The elbow of a sack-handling robot has a grease-filled steel housing, open at the top: bore 160 mm for a depth of 15 mm, outside diameter 190.5 mm, with six M6 threads on a 175 mm circle. Close it and centre a 7.4 kg servo motor over the reducer inside; the motor has a 110 mm square flange, a 95 mm spigot 3 mm high and four M8 screws on 130 mm. A gear's 36 mm neck turns in the opening at up to 2,800 rpm, the motor's peak torque is about 12 N m, and grease must go in from above with the motor in place. Dust must stay out, grease in. Number a year: 150.

Two jobs meet here, centring and sealing, and both ask for round seats that share one axis. The lid is turned from 6061-T6 bar, with its seats cut while soft jaws hold the spigot. Aluminium is strong enough for 12 N m and saves weight out on the arm.

- **Housing side:** a spigot 14 mm deep enters the 160 mm bore with 0.06 mm of play. Its groove holds a 2.5 mm O-ring, squeezed by a fifth.
- **Motor side:** a 95 mm seat, 5 mm deep, takes the 3 mm spigot. Below it sits a 36 × 52 × 7 mm lip seal for the gear's neck.
- **Threads:** over the spigot the lid is 26 mm thick. The M8 holes end about 4 mm short of the grease, so they can't leak.
- **Filling:** an M12 hole lies 67.5 mm from the axis, its edge 6.5 mm outside the motor's flange. An M12 × 1.5 sealing plug shuts it after greasing.

The six M6 heads are sunk in the 12 mm rim.

CAD program (OpenSCAD, mm):

```openscad
// Elbow lid.

$fn = 192;

eps = 0.01;

PITCH = 1.25;  // M8
CORE = 6.8;
CLEAR = 6.6;  // M6
SINK = 11;  // counterbores for ISO 4762
LEAD_IN = 0.5;

// the lid's seat and O-ring
LID_SPIGOT = 14;
LID_PLAY = 0.06;
LID_BOLTS = 6;
CORD = 2.5;
low = -7.3;
high = -3.7;

SEAL_D = 52;
SEAL_H = 7;
SEAL_SHOULDER = 44;
MOTOR_SEAT = 5;

d = 190.5;
t = 12;
pcd = 175;
screw = 6;

bore = 160;
seat = 95;
motor_flange = 110;
motor_pcd = 130;
motor_screw = 8;

neck = bore - LID_PLAY;
groove = bore - 1.6 * CORD;
floor_z = t - MOTOR_SEAT;
neck_chamfer = 1;
rim_chamfer = 1.5;

module on_circle(d, count, start = 0) {
    for (k = [0 : count - 1])
        rotate([0, 0, start + 360 * k / count])
            translate([d / 2, 0, 0])
                children();
}

// Hole downwards from z = 0.
module drill(d, depth) {
    translate([0, 0, -depth])
        cylinder(d = d, h = depth + eps);
}

// Blind thread, with the core hole three pitches deeper.
module tap(m, depth) {
    drill(m, depth);
    drill(CORE, depth + 3 * PITCH);
}

module counterbore(sink, depth) {
    drill(CLEAR, depth);
    drill(SINK, sink);
}

// Half section of the lid.
module section() {
    polygon([
        [SEAL_SHOULDER / 2, -LID_SPIGOT],
        [neck / 2 - neck_chamfer, -LID_SPIGOT],
        [neck / 2, -LID_SPIGOT + neck_chamfer],
        [neck / 2, low],
        [groove / 2, low],
        [groove / 2, high],
        [neck / 2, high],
        [neck / 2, 0],
        [d / 2, 0],
        [d / 2, t - rim_chamfer],
        [d / 2 - rim_chamfer, t],
        [seat / 2 + LEAD_IN, t],
        [seat / 2, t - LEAD_IN],
        [seat / 2, floor_z],
        [SEAL_D / 2 + LEAD_IN, floor_z],
        [SEAL_D / 2, floor_z - LEAD_IN],
        [SEAL_D / 2, floor_z - SEAL_H - 1],
        [SEAL_SHOULDER / 2, floor_z - SEAL_H - 1]
    ]);
}

difference() {
    rotate_extrude() section();

    translate([0, 0, t]) {
        on_circle(pcd, LID_BOLTS)
            counterbore(screw + 0.5, t + eps);

        // blind, so that no grease passes
        on_circle(motor_pcd, 4, 45)
            tap(motor_screw, 2 * motor_screw + 2);

        // The grease filler, beside the motor: M12 x 1.5
        translate([0, (motor_flange + bore) / 4, 0])
            drill(12, t + LID_SPIGOT + eps);
    }
}
```
